A farm drone lands on two skids of 28 mm tube, and this part cushions each end of their straight runners, whose axis is to be carried 32 mm above the ground. It goes on from the tube's end, over a bend of 110 mm centreline radius, and must then stay put with its middle 352 mm from the runner's middle; the next bend begins at 408 mm. It bears 120 N at rest and 350 N in a hard landing, on stones, mud and stubble in full sun, and 4,000 are needed a year.

Getting past the bend rules out a stiff block, so the foot is a rubber sleeve that flexes on its way along the tube. EPDM stands sun and water. It is compression moulded round a mandrel.

The bore is 27.6 mm on a 28 mm tube, and that squeeze alone holds it. At 70 mm long it ends about 21 mm short of the next bend.

Outside, seven rings stand on a thin sleeve at 10 mm pitch. The gaps let it bend, and let each ring bulge sideways when it is loaded. The five middle rings are 64 mm across, which sets the tube's axis at 32 mm. The end rings are 58 mm and touch only after the others have sunk 3 mm. Under 350 N the five need to flatten only about 2 mm to bring the pressure near 0.5 MPa.

The model, in FreeCAD:

```python
"""Foot. A sleeve with seven cushioning rings. The origin is the foot's middle, and Z runs along the runner."""

import FreeCAD as App
import Part
from FreeCAD import Vector

SKID_D = 28
FOOT_D = 64
FOOT_L = 70


def spun(profile):
    """A profile of (radius, z) revolved about Z."""
    points = [Vector(r, 0, z) for r, z in profile]
    face = Part.Face(Part.makePolygon(points + points[:1]))
    return face.revolve(Vector(0, 0, 0), Vector(0, 0, 1), 360)


pitch = FOOT_L / 7
rings = [(r, (k - 3) * pitch + z) for k in range(7) for r, z in ((19, -3.9), (FOOT_D / 2 - 3 * (k in (0, 6)), -3.4), (FOOT_D / 2 - 3 * (k in (0, 6)), 3.4), (19, 3.9))]
result = spun([(SKID_D / 2 - 0.2, -FOOT_L / 2), (18, -FOOT_L / 2), *rings, (18, FOOT_L / 2), (SKID_D / 2 - 0.2, FOOT_L / 2)])

Part.show(result)
```
